- Closes the left side of a lunar rover beside the rear roof pillar, between deck and shoulder panel.
- Datum: x back from the front axle, w out from the middle plane, z up from the ground.
- Its outer face continues the shoulder panel's plane: w 1,137 at z 946, w 1,123 at z 1,520.
- The panel's edge runs from x 2,110, z 1,520 to x 2,300, z 1,785. A strap behind the joint has M5 threads at x 2,166, z 1,554 and x 2,282, z 1,717.
- The deck lies at z 946, with M5 threads at w 1,098, x 2,205 and 2,280.
- Keep clear: the pillar's foot (x 2,135 to 2,265, out to w 1,070, screw heads to z 962), an edge rail ending at x 2,150, and the bed wall from x 2,328.
- Load: its own weight at 6 g.
- Two a year.

This is a closing panel with almost no load, so 2 mm 5052-H32 is enough, laser cut and folded twice.

The face is a five-sided plate. Its upper edge follows the shoulder panel with a narrow gap, and its rear edge stops at x 2,318, 10 mm short of the bed wall.

The lower edge folds inward by 55 mm to make a foot for the two deck screws. It ends about 12 mm short of the pillar's foot. The front edge folds inward by 70 mm, which stiffens the tall free edge. This flange reaches over the pillar's foot, so it starts 20 mm up the edge, at about z 966, above the level of the screw heads.

Two 5.5 mm holes in the face meet the strap, which keeps both panels flush.

CAD program (CadQuery, mm):

```python
"""Left post cover."""

import math
import cadquery as cq

X, Y = cq.Vector(1, 0, 0), cq.Vector(0, 1, 0)
SKIN = 2
DECK = 4
CLEAR = {3: 3.4, 4: 4.5, 5: 5.5, 6: 6.6, 8: 9, 10: 11, 12: 13.5}
BEND_RADIUS = {2: 2, 3: 4, 4: 5, 6: 8}


def left(x, w, z):
    return cq.Vector(x, -w, z)


def lift(plane, x, z):
    """The point of a side plane that lies at x and z."""
    n, o = plane.zDir, plane.origin
    return cq.Vector(x, o.y - (n.x * (x - o.x) + n.z * (z - o.z)) / n.y, z)


def through(a, b, c):
    """The side plane through three points; it looks outward."""
    n = (b - a).cross(c - a)
    return cq.Plane(a, b - a, n if n.y < 0 else -n)


BOX = 60
SIDE_W = 1128
SIDE_RAIL_W = SIDE_W - BOX / 2
FRAME_TOP = 942
DECK_Z = FRAME_TOP + DECK
BAND_Z = 1280
SIDE_A = through(left(-700, 905, 0), left(300, 1005, 0), left(300, 1005, 1000))
CREASE_FOOT, CREASE_TOP = lift(SIDE_A, 445, 935), lift(SIDE_A, 325, BAND_Z)
SHOULDER_TOP, SHOULDER_Z, SHOULDER_LOW_Z = left(1000, 1110, 2018), 2018, 1520
SIDE_C = through(CREASE_FOOT, CREASE_TOP, SHOULDER_TOP)
SHOULDER_FOOT = lift(SIDE_C, 1140, SHOULDER_LOW_Z)
SIDE_D = through(SHOULDER_TOP, SHOULDER_FOOT, SHOULDER_TOP + X)
SHOULDER_REAR = [(2110, SHOULDER_LOW_Z), (2300, 1785), (2130, 1995), (2080, SHOULDER_Z)]
POST_COVER = [(2170, DECK_Z), (2318, DECK_Z), (2318, 1400), (2300, 1770), (2114, 1512)]
COVER_STRAP = cq.Plane(
    lift(SIDE_D, 2206, 1648),
    lift(SIDE_D, *SHOULDER_REAR[1]) - lift(SIDE_D, *SHOULDER_REAR[0]),
    SIDE_D.zDir,
)


def add_flange(sheet, a, b, length, inset):
    """Folds a flange inward on the edge from a to b, with the usual inside radius."""
    along = (b - a).normalized()
    inward = (-SIDE_D.zDir).cross(along)
    out = (Y - along * Y.dot(along)).normalized()
    angle = inward.getAngle(out)
    c, s = math.cos(angle), math.sin(angle)
    radius = BEND_RADIUS[SKIN] + SKIN
    setback = radius / math.tan(angle / 2)
    crown = radius / math.sin(angle / 2) - radius

    def on_flange(reach, depth):
        return (reach * c + depth * s, reach * s - depth * c)

    def on_bisector(reach):
        return (reach * math.cos(angle / 2), reach * math.sin(angle / 2))

    edge = cq.Workplane(cq.Plane(a, inward, along))
    strip = (
        edge.workplane(offset=-20)
        .moveTo(setback - 10, -1)
        .rect(10, SKIN + 2, centered=False)
        .extrude((b - a).Length + 40)
    )
    flange = (
        edge.workplane(offset=inset)
        .moveTo(setback, 0)
        .threePointArc(on_bisector(crown), on_flange(setback, 0))
        .lineTo(*on_flange(length, 0))
        .lineTo(*on_flange(length, SKIN))
        .lineTo(*on_flange(setback, SKIN))
        .threePointArc(on_bisector(crown + SKIN), (setback, SKIN))
        .close()
        .extrude((b - a).Length - 2 * inset)
    )
    return sheet.cut(strip).union(flange)


face = [lift(SIDE_D, *p) for p in POST_COVER]
panel = cq.Plane(face[0], X, SIDE_D.zDir)
cover = (
    cq.Workplane(panel)
    .polyline([panel.toLocalCoords(p).toTuple()[:2] for p in face])
    .close()
    .extrude(-SKIN)
)
cover = add_flange(cover, face[1], face[0], 55, 10)
cover = add_flange(cover, face[0], face[4], 70, 20)

strap_screws = cq.Workplane(COVER_STRAP).rarray(200, 44, 2, 2).circle(CLEAR[5] / 2).extrude(-14)
cover_screws = (
    cq.Workplane("XY", origin=(0, -SIDE_RAIL_W, DECK_Z + SKIN))
    .pushPoints([(2205, 0), (2280, 0)])
    .circle(CLEAR[5] / 2)
    .extrude(-14)
)

result = cover.cut(strap_screws).cut(cover_screws)
```
